A robot's thumb swings on this part, and six cords in 1.5 mm liners run up through it, in bends of 8 mm radius or more. Heights are along the swing axis, from the lower bearing's underside.

Flanged bearings, 10 × 15 × 4 mm, stand at 0 and 9.3 mm; their inner rings are 11.6 mm outside. The housing ends at 14.3 mm. Below, a drum with an 8.5 mm hexagon socket, its floor at −10.1 mm, drives with 0.94 N m.

The thumb's hinge lies 14 mm from the axis point at 26.8 mm, along a line leaning 53°. Its 4 mm pin, turned 136° about that line, is tight here. The thumb's bearings leave 13.2 mm between them. Three rollers, 13 mm in diameter and 6.5 mm wide together, go on the pin. Two 3 mm guide pins sit 8 mm below it, 2.5 mm to either side. This part also stops the thumb when it bends back 38° from that line.

Worst load: 40 N, 112 mm from the upper bearing. 50 a year.

The knock makes 40 × 112 = 4.5 N m at the upper bearing. The bearing allows a 10 mm journal, and I give the liners a 6 mm bore. At the relief under the shoulder, 9.6 mm across, that leaves 74 mm³ and 61 MPa. Printed nylon bears about 42. 7075-T6 yields at 500, and even with a notch factor of 2.5 the peak is 152 MPa.

It is turned and drilled, then milled. The journal is 9.99 mm, so it slides into the bearings. An 11.4 mm shoulder touches only the upper inner ring, and a groove under the lower bearing takes a snap ring. The hexagon has 0.05 mm of play, for bonding into the drum.

A drill can't follow the bend, so a ball mill cuts it as an open channel of 10.3 mm radius. That is the radius of its middle. The cords pull the liners to the inside, where a middle of 8 mm would bend the innermost at 8 − 3 + 0.75 = 5.75 mm, 2.25 mm short of what is asked. With 10.3 mm it bends at 10.3 − 3 + 0.75 = 8.05 mm. The channel's bend ends 10.3 × tan 26.5° = 5.1 mm along the leaning line, and the guide pins begin at 14 − 8 − 1.5 = 4.5 mm, with 2 mm between them. So the liners must stop just under the pins, and the cords take the last 5° or so bare, on the pins.

The head is 12.6 mm wide, 0.3 mm clear on each side. A 6.8 mm gap for the rollers leaves cheeks of 2.9 mm. A hood behind the rollers keeps the cords on them, and its top stops the thumb.

CAD program (CadQuery, mm):

```python
"""Thumb post."""

import math
import cadquery as cq

BEARING_BORE, BEARING_W = 10, 4  # the post's bearings
KNUCKLE_BORE = 4
CMC_RADIUS, CMC_BOSS = 9, 1  # boss: how far its bearing seats stand out
SLIP = 0.01
GAP, LEAD_IN = 0.3, 0.3  # running gap between sintered pieces; chamfer at the mouths of seats
CLEVIS = 5.3
CLEVIS_GAP = 3.4
CLEVIS_R = 4.7
ROLLER_RIM = 0.4
KNUCKLE_PRESS = 0.04
JOINT_DRUM_R = 6.1
GUIDE_D = 3
GLUE_PLAY = 0.05
PIN_LEAD = 0.2
CLEVIS_GUIDES = (2.5, 8)  # a guide pin's place: so far aside of a hinge and so far from it
THUMB_ROOT, THUMB_STEM = (16.5, -2.5, 34.5), 14  # where the stem leaves the swing axis; its length
THUMB_LEAN = 53
THUMB_ROLL = -136
POST_D, POST_BORE, POST_FOOT, POST_BASE_D, POST_CLEVIS_T = BEARING_BORE, 6, -2.4, 15, 6.2  # the thumb's hollow post; half its head's thickness
POST_CLEVIS = CLEVIS + CMC_BOSS  # half its clevis's width
POST_BEARINGS, POST_SHOULDER, POST_BASE_GAP = (7.7, 17), 11.4, 1.5  # its bearings' lower faces; its shoulder; how far its base stands over the neck
POST_JOURNAL, POST_RELIEF = POST_D - SLIP, 0.2  # its journal, and the depth of the round relief at its shoulder
POST_UNDER, POST_COVE, POST_FLARE, POST_FILLET = -5, 3, 18, 2.2  # its head's underside, from the root; the coves under the head; how its flanks open from the base; its inside corners
POST_GAP_RAMP, POST_GAP_CORNER = (3.9, 8), 1.5  # so far under the CMC's pin the floor of the rollers' gap rises at 45 degrees; the gap's corners
HEX_AF = 8.5
HEX_CORNERS = 9.6
HEX_ENDS = (-1.2, 5.6)
POST_SPIGOT = 8.2
SNAP_WIRE = 0.8
SNAP_GROOVE = 0.5
SNAP_Z = 7.1
NECK_TOP = 22


def sin(degrees):
    return math.sin(math.radians(degrees))


def cos(degrees):
    return math.cos(math.radians(degrees))


def turned(profile):
    """Revolves (radius, height) points about Z."""
    return cq.Workplane("XZ").polyline(profile).close().revolve(360, (0, 0, 0), (0, 1, 0))


def bore(mouth, way, d, depth, lead=LEAD_IN):
    """The tool for a hole with a chamfer at its mouth."""
    tool = turned([(0, -0.2), (d / 2 + lead + 0.2, -0.2), (d / 2, lead), (d / 2, depth), (0, depth)])
    return cq.Workplane(obj=tool.val().moved(cq.Location(cq.Plane(origin=mouth, normal=way))))


# the CMC hinge, from the post's own origin
THUMB_CMC = (
    cq.Location((0, 0, 0), (1, 0, 0), THUMB_LEAN)
    * cq.Location((0, 0, 0), (0, 0, 1), THUMB_ROLL)
    * cq.Location((0, 0, THUMB_STEM))
)
CMC_PLANE = cq.Plane(THUMB_CMC)
POST_BEND = 10.3  # radius of the middle of the cords' way from the post into its stem; the innermost liner bends at 8.05
POST_REACH = POST_BEND * math.tan(math.radians(THUMB_LEAN / 2))  # from the bend's ends to the root


def on_hinge(body):
    """Moves a body from the CMC hinge's frame to its place on the post."""
    return cq.Workplane(obj=body.val().moved(THUMB_CMC))


def post_head():
    """The post's head, in the CMC hinge's frame. Its hood keeps the cords on their rollers, and stops the link."""
    z = CLEVIS_GUIDES[1]
    hood_end = -math.sqrt(CMC_RADIUS**2 - POST_CLEVIS_T**2)
    inside = [(-CLEVIS_R, -2), (CLEVIS_R, 0), (POST_CLEVIS_T, hood_end)]
    return (
        cq.Workplane("YZ", origin=(-POST_CLEVIS, 0, 0))
        .moveTo(-POST_CLEVIS_T, -z - 2)
        .lineTo(POST_CLEVIS_T, -z - 2)
        .lineTo(POST_CLEVIS_T, hood_end)
        .threePointArc((CMC_RADIUS * cos(-20), CMC_RADIUS * sin(-20)), (CMC_RADIUS, 0))
        .lineTo(CLEVIS_R, 0)
        .threePointArc((0, CLEVIS_R), (-CLEVIS_R, 0))
        .lineTo(-CLEVIS_R, -2)
        .lineTo(-POST_CLEVIS_T, 2 - z)
        .close()
        .extrude(2 * POST_CLEVIS)
        .edges("|X")
        .filter(lambda e: any(math.dist((e.Center().y, e.Center().z), corner) < 0.01 for corner in inside))
        .fillet(POST_FILLET)
    )


def post_cove(normal, half):
    """The room under an overhanging side of the post's head, so far from the stem's middle. It runs out into the base in a cove."""
    out, low = cq.Vector(normal.x, normal.y, 0).normalized(), POST_UNDER - POST_COVE

    def side(z):
        return ((half - normal.z * z) / normal.dot(out), z)

    room = (
        cq.Sketch()
        .polygon([side(low), (30, low), (30, 20), side(20), side(low)])
        .vertices("<X")
        .fillet(POST_COVE)
    )
    plane = cq.Plane(origin=(0, 0, 0), xDir=out, normal=out.cross(cq.Vector(0, 0, 1)))
    return cq.Workplane(plane).workplane(offset=-30).placeSketch(room).extrude(60)


def post_elbow():
    """The head's stem, from the base to the guide pins. Its back is rounded with the base."""
    base = NECK_TOP + POST_BASE_GAP - THUMB_ROOT[2]
    x, y = POST_BASE_D / 2 * cos(POST_FLARE), POST_BASE_D / 2 * sin(POST_FLARE)
    far_x, far_y = x + 25 * cos(POST_FLARE - 90), y + 25 * sin(POST_FLARE - 90)
    stem = (
        cq.Workplane("XY", origin=(0, 0, POST_UNDER))
        .moveTo(x, y)
        .threePointArc((0, POST_BASE_D / 2), (-x, y))
        .lineTo(-far_x, far_y)
        .lineTo(far_x, far_y)
        .close()
        .extrude(20 - POST_UNDER)
    )
    foot = cq.Workplane("XY", origin=(0, 0, base)).circle(POST_BASE_D / 2).extrude(POST_UNDER - base)
    room = (
        cq.Workplane("XY")
        .box(30 + POST_CLEVIS, 30 + POST_CLEVIS_T, 42 - CLEVIS_GUIDES[1], centered=False)
        .translate((-POST_CLEVIS, -POST_CLEVIS_T, -40))
    )
    return (
        stem.union(foot)
        .intersect(on_hinge(room))
        .cut(post_cove(CMC_PLANE.xDir, POST_CLEVIS))
        .cut(post_cove(CMC_PLANE.yDir, POST_CLEVIS_T))
    )


def post_gap():
    """The room for three rollers between the cheeks, in the CMC hinge's frame."""
    floor, (near, far) = JOINT_DRUM_R + ROLLER_RIM + GAP, POST_GAP_RAMP
    sections = [
        cq.Sketch()
        .rect(2 * CLEVIS_GAP, 2 * z)
        .vertices()
        .fillet(POST_GAP_CORNER)
        .moved(cq.Location((0, 0, -y)))
        for y, z in ((floor, near), (floor + near - far, far), (-10, far))
    ]
    return cq.Workplane("XZ").placeSketch(*sections).loft(ruled=True)


def post_trough():
    """The round-bottomed channel in which the liners lie round the bend. It is open to the palm side, and the cords pull them into its floor."""
    r, palm = POST_BORE / 2, -CMC_PLANE.yDir
    stem = cq.Vector(0, -sin(THUMB_LEAN), cos(THUMB_LEAN))
    start, end = cq.Vector(0, 0, -POST_REACH), stem * POST_REACH
    middle = cq.Vector(0, POST_BEND * (cos(THUMB_LEAN / 2) - 1), POST_BEND * sin(THUMB_LEAN / 2) - POST_REACH)
    top = THUMB_STEM - POST_GAP_RAMP[0]

    bend = cq.Edge.makeThreePointArc(start, middle, end)
    path = cq.Wire.assembleEdges([bend, cq.Edge.makeLine(end, stem * top)])
    mouth = cq.Plane(origin=start, xDir=-CMC_PLANE.xDir, normal=palm)
    channel = (
        cq.Workplane("XY", origin=(0, 0, -POST_REACH))
        .circle(r)
        .sweep(path)
        .union(cq.Workplane(mouth).sphere(r))
        .union(cq.Workplane(mouth).circle(r).extrude(12))
    )

    # the open side, along the bend and along the stem
    strip = cq.Face.makeRuledSurface(bend, bend.translate(palm * 12))
    straight = (
        cq.Workplane(CMC_PLANE)
        .workplane(offset=POST_REACH - THUMB_STEM)
        .center(0, -6)
        .rect(POST_BORE, 12)
        .extrude(top - POST_REACH)
    )
    return cq.Workplane(obj=channel.val().fuse(strip.thicken(r), strip.thicken(-r), straight.val()).clean())


def post_grooves():
    """Height and root diameter of the journal's round grooves: the snap ring's, and the relief at the shoulder."""
    return [(SNAP_Z, POST_D - SNAP_WIRE), (POST_BEARINGS[1] + BEARING_W - SNAP_GROOVE, POST_D - 2 * POST_RELIEF)]


def post_holes():
    """(mouth, direction, diameter, depth, lead-in) of the holes of its hinge pin and two guide pins, in the CMC hinge's frame."""
    aside, under = CLEVIS_GUIDES
    return [
        ((POST_CLEVIS, 0, 0), (-1, 0, 0), KNUCKLE_BORE - KNUCKLE_PRESS, 2 * POST_CLEVIS, LEAD_IN),
        *(
            ((-POST_CLEVIS, y, -under), (1, 0, 0), GUIDE_D + GLUE_PLAY, 2 * POST_CLEVIS + 0.5, PIN_LEAD)
            for y in (-aside, aside)
        ),
    ]


def make_thumb_post():
    """It carries the whole thumb on a hollow journal, so it is turned and milled from aluminium.
    Its origin is the point on the swing axis at 26.8 mm, with Z up that axis. THUMB_ROOT, POST_FOOT, POST_BEARINGS, HEX_ENDS, SNAP_Z and NECK_TOP
    count their heights from 7.7 mm under the lower bearing's underside. The neck is the bearings' housing."""
    foot, shoulder = POST_FOOT - THUMB_ROOT[2], POST_BEARINGS[1] + BEARING_W - THUMB_ROOT[2]
    r, base, (low, high) = POST_JOURNAL / 2, NECK_TOP + POST_BASE_GAP - THUMB_ROOT[2], (z - THUMB_ROOT[2] for z in HEX_ENDS)

    hexagon = (
        cq.Workplane("XY")
        .transformed(rotate=(0, 0, 30), offset=(0, 0, foot))
        .polygon(6, (HEX_AF - GLUE_PLAY) / cos(30))
        .extrude(high - foot)
    )
    post = turned([(0, foot), (POST_SPIGOT / 2, foot), (POST_SPIGOT / 2, low), (HEX_CORNERS / 2, low + 0.7), (HEX_CORNERS / 2, high), (0, high)])
    post = post.intersect(hexagon)
    post = post.union(
        turned([(0, high), (HEX_CORNERS / 2, high), (r, high + LEAD_IN), (r, shoulder), (POST_SHOULDER / 2, shoulder), (POST_SHOULDER / 2, base), (0, base)])
    )
    for z, root in post_grooves():
        post = post.cut(
            cq.Workplane(obj=cq.Solid.makeTorus(root / 2 + SNAP_GROOVE, SNAP_GROOVE, cq.Vector(0, 0, z - THUMB_ROOT[2])))
        )

    post = post.union(post_elbow()).union(on_hinge(post_head()))
    post = post.cut(bore((0, 0, foot), (0, 0, 1), POST_BORE, -POST_REACH - foot))
    post = post.cut(post_trough()).cut(on_hinge(post_gap()))
    for hole in post_holes():
        post = post.cut(on_hinge(bore(*hole)))
    return post


result = make_thumb_post()
```
